Rear bearing plate of a spring clock movement, 300 a year. Coordinates in mm: x right from the centreline seen from behind, y up from the table.

Pivots of 1.17: (15.28, 72.15), (-9.11, 78.96), (0, 87), (-18, 49.4), (-13.62, 37.37). Shafts of 2.45: (0, 33), (0, 69). Shafts of 3.95: (11.5, 52), (-18, 63). Pillar ends of 3.95: (±27, 20.1), (±27, 97.4).

Screwed on behind: M1.6 at (0, 91.2), (1.34, 46.01), (-22.89, 52.27); M2 at (22.57, 35.63), (0.46, 55.94), with 1 mm steady pins at (24.28, 40.33), (-0.84, 60.77). The M1.6 at (1.34, 46.01) holds a click against 53 N.

The escapement lies on the top edge at y = 101, with M1.2 screws at x = ±9 that enter 2.5 deep. Room: 62 wide, floor at y = 16.3. Oil must stay at the small pivots for years.

Everything that turns depends on these hole positions, so I want flat stock and one setting. The plate is C260 brass sheet, cut to 61 x 84.5 mm, with the holes drilled and reamed together. Brass is a good bearing for steel pivots.

The thickness is 2 mm. The M1.2 screws in the top edge then have 0.4 mm of brass on either side, and an M2 screw gets five threads. The edge holes are 3.5 mm deep for the 2.5 mm of screw.

Small pivots run in 1.2 mm holes, 0.03 mm of play. The other shafts and the pillar ends get 0.05 mm, in holes of 2.5 and 4 mm. On the rear face each small pivot has a conical sink 2.2 mm wide that holds a drop of oil by capillarity.

The lower edge sits at 16.5 mm, 0.2 mm clear of the floor.

The model, in FreeCAD:

```python
"""Back plate."""

import FreeCAD as App
import Part
from FreeCAD import Vector
from math import acos, atan2, cos, degrees, dist, hypot, radians, sin

SMALL_SCREW = 1.6
PIN_D = 1
PAD_TOP = 17.1
PLATE_T, PLATE_W, PLATE_FOOT, PLATE_TOP = 2, 61, 16.5, 101
PILLAR_D = 6
PILLAR_FLARE = 7.2
PILLAR_Y = 27
LOWER_PILLARS = [(y, PAD_TOP + PILLAR_D / 2) for y in (-PILLAR_Y, PILLAR_Y)]
UPPER_PILLARS = [(y, PLATE_TOP - PILLAR_FLARE / 2) for y in (-PILLAR_Y, PILLAR_Y)]
PIVOT_HOLE = 1.2
OIL_SINK = 2.2
SHIFT = 0.2
EASED = 0.15  # the centre wheel is cut so much deeper, as it has play both on the hand arbor and in the plate
BARREL, INTER_PINION = (0.5, 72, -SHIFT), (0.5, 10, SHIFT)
INTER_WHEEL, CENTRE_PINION = (0.4, 66, -SHIFT), (0.4, 12, SHIFT)  # 39.6 hours a barrel turn
CENTRE_WHEEL, THIRD_PINION = (0.3, 80, -SHIFT - EASED), (0.3, 10, SHIFT)
THIRD_WHEEL, CONTRATE_PINION = (0.3, 72, -SHIFT), (0.3, 9, SHIFT)
ALARM_BARREL, ALARM_PINION = (0.4, 60, -SHIFT), (0.4, 8, SHIFT)


def polar(r, angle, origin=(0, 0)):
    return origin[0] + r * cos(radians(angle)), origin[1] + r * sin(radians(angle))


def bearing(a, b):
    return degrees(atan2(b[1] - a[1], b[0] - a[0]))


def turned_about(point, angle, origin=(0, 0)):
    return polar(hypot(*point), bearing((0, 0), point) + angle, origin)


def centres(a, b):
    return a[0] * (a[1] + b[1]) / 2


def planted(a, from_a, b, from_b):
    """The place at two centre distances, left of the line from a to b."""
    return polar(from_a, bearing(a, b) + degrees(acos((from_a**2 + dist(a, b) ** 2 - from_b**2) / (2 * from_a * dist(a, b)))), a)


CENTRE_AT, CONTRATE_AT, SETTING_AT, TIME_AT, ALARM_AT = (0, 69), (0, 87), (0, 33), (11.5, 52), (-18, 63)
INTER_AT = planted(CENTRE_AT, centres(INTER_WHEEL, CENTRE_PINION), TIME_AT, centres(BARREL, INTER_PINION))
THIRD_AT = planted(CENTRE_AT, centres(CENTRE_WHEEL, THIRD_PINION), CONTRATE_AT, centres(THIRD_WHEEL, CONTRATE_PINION))
ALARM_WHEEL_AT = polar(centres(ALARM_BARREL, ALARM_PINION), -90, ALARM_AT)
ANCHOR_SPAN, ANCHOR_TILT = 12.8, 20
PALLET_AT = polar(ANCHOR_SPAN, ANCHOR_TILT - 90, ALARM_WHEEL_AT)
TRAIN = [INTER_AT, THIRD_AT, CONTRATE_AT, ALARM_WHEEL_AT, PALLET_AT]
BARREL_PIVOTS = (3, 4)  # holes in the front and back plate
CLICK_PIVOT, CLICK_SPRING_FOOT, CLICK_SPRING_PIN = (9.1, -7.5), (11.6, 16), (6.6, 16)  # from the middle of the ratchet
SPRING_SCREW = 2
CLICKWORK = [(TIME_AT, -110), (ALARM_AT, -75)]
CLICKS = [turned_about(CLICK_PIVOT, turn, at) for at, turn in CLICKWORK]
CLICK_SPRINGS = [turned_about(CLICK_SPRING_FOOT, turn, at) for at, turn in CLICKWORK]
SPRING_PINS = [turned_about(CLICK_SPRING_PIN, turn, at) for at, turn in CLICKWORK]
HAND_BORE = 2.5
END_STOP_SPAN = 4.2
END_STOP_AT = polar(END_STOP_SPAN, 90, CONTRATE_AT)
PLATFORM_SCREW = 1.2
PLATFORM_SCREWS = [(y, PLATE_TOP, PLATE_T / 2) for y in (-9, 9)]


def blind(d, depth, origin):
    """A drilled hole with its point."""
    down = Vector(0, -1, 0)
    start = Vector(*origin)
    bore = Part.makeCylinder(d / 2, depth, start, down)
    point = Part.makeCone(d / 2, 0, 0.3 * d, start + down * depth, down)
    return bore.fuse(point)


BACK_HOLES = {PIN_D: SPRING_PINS, HAND_BORE: [SETTING_AT, CENTRE_AT], BARREL_PIVOTS[1]: [TIME_AT, ALARM_AT, *LOWER_PILLARS, *UPPER_PILLARS]}
BACK_TAPS = {SMALL_SCREW: [END_STOP_AT, *CLICKS], SPRING_SCREW: CLICK_SPRINGS}
EDGE_TAP = 3.5

plate = Part.makeBox(PLATE_W, PLATE_TOP - PLATE_FOOT, PLATE_T, Vector(-PLATE_W / 2, PLATE_FOOT, 0))
plate = plate.makeFillet(0.5, [e for e in plate.Edges if e.BoundBox.ZLength > PLATE_T / 2])
for d, places in [*BACK_HOLES.items(), *BACK_TAPS.items()]:
    for x, y in places:
        plate = plate.cut(Part.makeCylinder(d / 2, PLATE_T, Vector(x, y, 0)))
for place in PLATFORM_SCREWS:
    plate = plate.cut(blind(PLATFORM_SCREW, EDGE_TAP, place))

# pivot holes with their oil sinks
sink_depth = (OIL_SINK - PIVOT_HOLE) / 2
for x, y in TRAIN:
    plate = plate.cut(Part.makeCylinder(PIVOT_HOLE / 2, PLATE_T, Vector(x, y, 0)))
    plate = plate.cut(Part.makeCone(PIVOT_HOLE / 2, OIL_SINK / 2, sink_depth, Vector(x, y, PLATE_T - sink_depth)))

result = plate
Part.show(result)
```
